A small radio-driven robot carries accessories on its deck. This piece is what they clamp to.

- Accessories fit MIL-STD-1913: 21.2 mm wide, slots 5.23 mm wide and 3 mm deep at 10.01 mm pitch. At least five slots are needed.
- It stands on a flat floor 1 mm below the deck. At both ends the floor narrows to 15.9 mm between walls; it is 77 mm long.
- The floor has two M4 threads on the centre line, 20.02 mm either side of the middle. M4 button heads are 7.6 mm across and 2.2 mm high, and must not obstruct a clamp's cross bar in any slot.
- Load: 10 N in any direction, 50 mm above the top.
- Used outdoors, in rain and grit.
- 200 a year.

The standard fixes the head of the profile, so what remains is its foot, length and screws. An extruded 6061-T6 blank already has the profile; it is sawn to 72 mm, slotted, drilled and hard anodised against clamp wear.

The 15.7 mm neck goes straight down into the 15.9 mm seat, which keeps the rail square without pins. Six slots leave 8.4 mm of solid rail at each end.

Both screws stand midway between slots. Their 8 mm counterbores break into the neighbouring slots, so the heads must lie below the slot floor at 6.4 mm. A 4 mm foot puts the head's top at 6.2 mm.

A sideways 10 N gives 10 · 59.4 = 594 N mm at the foot. Over half the neck, 7.85 mm, that is 76 N shared by two M4 screws.

The part in CadQuery (millimetres):

```python
"""Rail."""

import cadquery as cq

RAIL_W, RAIL_NECK, RAIL_H, RAIL_LAND, RAIL_TOP_BEVEL = 21.2, 15.7, 9.4, 0.5, 2.4
SLOT_W, SLOT_DEEP, SLOT_PITCH, SLOT_COUNT = 5.23, 3, 10.01, 6
RAIL_L = 72
RAIL_FOOT = 4
RAIL_BORE_D = 8
RAIL_SCREWS = [-2 * SLOT_PITCH, 2 * SLOT_PITCH]
CLEAR = {1.6: 1.8, 2: 2.4, 2.5: 2.9, 3: 3.4, 4: 4.5, 5: 5.5}


def rail_section():
    bevel, land = (RAIL_W - RAIL_NECK) / 2, RAIL_H - RAIL_TOP_BEVEL
    half = [(RAIL_NECK / 2, 0), (RAIL_NECK / 2, land - RAIL_LAND - bevel), (RAIL_W / 2, land - RAIL_LAND), (RAIL_W / 2, land), (RAIL_W / 2 - RAIL_TOP_BEVEL, RAIL_H)]
    return half + [(-x, z) for x, z in reversed(half)]


rail = (
    cq.Workplane("XZ")
    .polyline(rail_section())
    .close()
    .extrude(RAIL_L / 2, both=True)
    .copyWorkplane(cq.Workplane("XY", origin=(0, 0, RAIL_H)))
    .rarray(1, SLOT_PITCH, 1, SLOT_COUNT)
    .rect(2 * RAIL_W, SLOT_W)
    .cutBlind(-SLOT_DEEP)
    .copyWorkplane(cq.Workplane("XY", origin=(0, 0, RAIL_H)))
    .pushPoints([(0, y) for y in RAIL_SCREWS])
    .cboreHole(CLEAR[4], RAIL_BORE_D, RAIL_H - RAIL_FOOT)
)

result = rail
```
